Each upright edge of a cabinet's side windows needs a soft holder that stops the glass rattling, 2,000 a year. The pane is 5 mm thick, 622 mm wide and 930 mm high, and stands between two posts whose channels are 8 mm wide and 15 mm deep, with their floors 630 mm apart. Pane and holders are lowered into the channels together from above, and the glass must stay gripped even if it sits 3 mm off centre; the machine stands indoors and gets knocked.

A constant section on a straight edge suits an extrusion cut to the pane's 930 mm. EPDM stays soft for years and slides on painted metal.

The section is a U, 7.6 mm wide, so without the glass it has 0.2 mm free at each side of the 8 mm channel. A solid U tight enough to grip the glass would jam there. Instead the 0.7 mm legs stand clear of the pane, and two thin lips do the gripping. They're 4 mm apart, so 5 mm glass pushes each side out by 0.5 mm. The long leg gives way first and leans 0.2 mm out to the channel's wall, which takes up the play that would let the glass rattle. The lip bends back the other 0.3 mm, into the space beside the leg. So the U rubs lightly on its way down with the glass.

The U is 12 mm deep with a 1 mm web. With the pane centred, its edge has 3 mm left before the web and reaches 4 mm past the lips. Shifted by 3 mm, the far edge is still held by 1 mm.

The model, in FreeCAD:

```python
"""Gasket."""

import FreeCAD as App
import Part
from FreeCAD import Vector

PANE_T = 5
PANE_H = 930
GASKET_T, GASKET_W, GASKET_DEEP, GASKET_WALL, GASKET_GRIP = 1, 7.6, 12, 0.7, 0.5


def outline(points):
    corners = [Vector(x, y, 0) for x, y in points]
    return Part.Face(Part.makePolygon(corners + corners[:1]))


def gasket_section():
    """Without the pane it slides freely in the post's channel; with it, the legs lean out to the walls. Two thin lips grip the pane, and have room to fold back."""
    half, inside, lip = GASKET_W / 2, GASKET_W / 2 - GASKET_WALL, PANE_T / 2 - GASKET_GRIP
    leg = [(0, half), (GASKET_DEEP, half), (GASKET_DEEP, inside), (GASKET_DEEP - 4, lip), (GASKET_DEEP - 4.1, lip + 0.45), (GASKET_DEEP - 2.1, inside),
           (GASKET_T, inside)]
    return outline([(x, -y) for x, y in leg] + leg[::-1])


result = gasket_section().extrude(Vector(0, 0, PANE_H))
Part.show(result)
```
